Mount a small servo motor in a robot's forearm so that its toothed belt can be tensioned. Take the motor's shaft as the origin, with x toward the driven pulley.

1. The motor is 40 mm square, with a 30 mm pilot 2.5 mm high and two M3 threads on a 46 mm circle, at 45° and 225°.
2. It hangs through a window 42 mm square in the forearm. Beside the window are two M3 threads at x = 8, y = ±27 mm, on flat faces that run from x = -1 to 17 mm and end at y = ±33 mm.
3. The pulley's back is 7.5 mm from the motor's face, and screw heads must stay below it.
4. Nominal shaft distance is 102 mm; allow at least 0.5 mm each way.
5. Belt tension loads the shaft with about 100 N.
6. Forty are needed a year, and fitters handle them with bare hands.

This is a flat part with no tight fit, even at the pilot, so it is laser cut from 3 mm S235, tumbled to take off the sharp edges, and zinc plated.

The thickness comes from the stack. The 2.5 mm pilot stays inside the plate, and M3 heads end at 3 + 3 = 6 mm, 1.5 mm below the pulley.

A 40 mm square matches the motor. Ears, 14 mm wide and 64 mm from tip to tip, bridge the 42 mm window and rest 11 mm on each side. Their slots lie along x and give 0.75 mm each way, so the shaft distance runs from 101.25 to 102.75 mm. The pilot hole is 30.3 mm, which centres the motor without force.

Two M3 screws clamp with several kilonewtons, so friction holds the 100 N of belt load easily once the slots are set.

CAD program (build123d, mm):

```python
"""Wrist motor plate."""

from collections import namedtuple
from build123d import *

X, Y, Z = Vector(1, 0, 0), Vector(0, 1, 0), Vector(0, 0, 1)
ORIGIN = Vector(0, 0, 0)
CLEAR = {2: 2.4, 3: 3.4, 4: 4.5, 5: 5.5, 6: 6.6, 8: 9, 10: 11, 12: 13.5}  # ISO 273
Holes = namedtuple("Holes", "mouths out d depth kind")


def ring(centre, out, circle, count, start=0):
    """Points on a pitch circle about the direction out."""
    across = Y if abs(out.X) > 0.9 else X
    return [Vector(centre) + across.rotate(Axis(ORIGIN, out), start + k * 360 / count) * (circle / 2) for k in range(count)]


Servo = namedtuple("Servo", "square length pilot circle screw count shaft shaft_l plate_t pulley belt pulley_at")
SERVO_40 = Servo(40, 78, 30, 46, 3, 2, 8, 16, 3, 18.3, 6, 7.5)


def servo_threads(servo):
    return Holes(ring(ORIGIN, Z, servo.circle, servo.count, 45), Z, servo.screw, 8, "drill")


PLATE_5_SCREWS, PLATE_5_EARS = [(8, -27), (8, 27)], (14, 64)

with BuildPart() as part:
    with BuildSketch():
        RectangleRounded(SERVO_40.square, SERVO_40.square, 5)
        with Locations((PLATE_5_SCREWS[0][0], 0)):
            RectangleRounded(*PLATE_5_EARS, 4)
        Circle(SERVO_40.pilot / 2 + 0.15, mode=Mode.SUBTRACT)
        with Locations(*servo_threads(SERVO_40).mouths):
            Circle(CLEAR[SERVO_40.screw] / 2, mode=Mode.SUBTRACT)
        with Locations(*PLATE_5_SCREWS):
            SlotCenterToCenter(1.5, CLEAR[3], mode=Mode.SUBTRACT)
    extrude(amount=SERVO_40.plate_t)

result = part.part
```
